- Shuts an unused coolant port on a cold plate until a hose is wanted there.
- Depths run from the port's face. Mouth: 9.7 diameter to 3. A cone at 30° to the axis then leads from 9.3 to the 8.5 seal bore, which ends at 8.5 on a flat floor with a 6 mm hole.
- Two fixed cross pins, 1.5 diameter, lie at depth 1.9 on either side of the axis, 7.9 between centres. They go in after the plug and are all that holds it.
- Seal: a stock EPDM O-ring, 6 x 1.5, squeezed 15 to 25%.
- Glycol and water, 3.4 bar, proof 10 bar; no aluminium, zinc or plain steel.
- At most 0.5 mm may stand out of the face, yet it must come out with a common screw once the pins are gone.
- 40,000 a year.

At 10 bar the bore's 57 mm² pushes the plug outward with 57 N. Stainless 316 bears that and the coolant, and every outside feature can be turned from bar in one chucking.

The length is 8.5, so the plug rests on the bore's floor with its head flush. In that position a neck 6 in diameter and 1.9 wide lies in line with the pins, with 0.2 to spare all round. The stem's shoulder behind the neck overlaps each pin by 1 mm and takes the thrust, with the head 0.2 proud.

The stem is 8.4, a close fit in the bore. Its groove has a 6.1 floor, which leaves the ring 1.2 mm: 20% squeeze, and 17 to 23% if the plug sits off centre. At 2 mm wide the groove is 74% full. A 0.5 chamfer leads the plug in.

An M3 hole in the head, threaded 4 deep, takes the screw that draws it out.

The model, in CadQuery:

```python
"""Plug."""

import cadquery as cq

CHAMFER = 0.5
M3 = 3
M3_CORE = 2.5
MOUTH_D = 9.7
BORE_D = 8.5
BORE_L = 8.5
PIN_D, PIN_BACK, PIN_SPAN = 1.5, 1.9, 7.9
PLUG_PLAY, PIN_PLAY, GROOVE_AT, GROOVE_W, GROOVE_D = 0.1, 0.4, 5, 2, 6.1
PLUG_L = BORE_L  # pushed home, its neck lies in line with the pin holes
PULL_THREAD, PULL_DRILLED = 4, 5.5  # depths of the M3 hole by which a screw draws it out
HEAD_D, STEM_D = MOUTH_D - 2 * PLUG_PLAY, BORE_D - PLUG_PLAY
NECK_D, NECK_W = PIN_SPAN - PIN_D - PIN_PLAY, PIN_D + PIN_PLAY
NECK_AT = PIN_BACK - NECK_W / 2

plug = (
    cq.Workplane("XY")
    .circle(HEAD_D / 2).extrude(NECK_AT)
    .faces(">Z").workplane().circle(NECK_D / 2).extrude(NECK_W)
    .faces(">Z").workplane().circle(STEM_D / 2).extrude(GROOVE_AT - NECK_AT - NECK_W)
    .faces(">Z").workplane().circle(GROOVE_D / 2).extrude(GROOVE_W)
    .faces(">Z").workplane().circle(STEM_D / 2).extrude(PLUG_L - GROOVE_AT - GROOVE_W)
    .faces(">Z").edges().chamfer(CHAMFER)
    .faces("<Z").workplane().cboreHole(M3_CORE, M3, PULL_THREAD, PULL_DRILLED)
)

result = plug
```
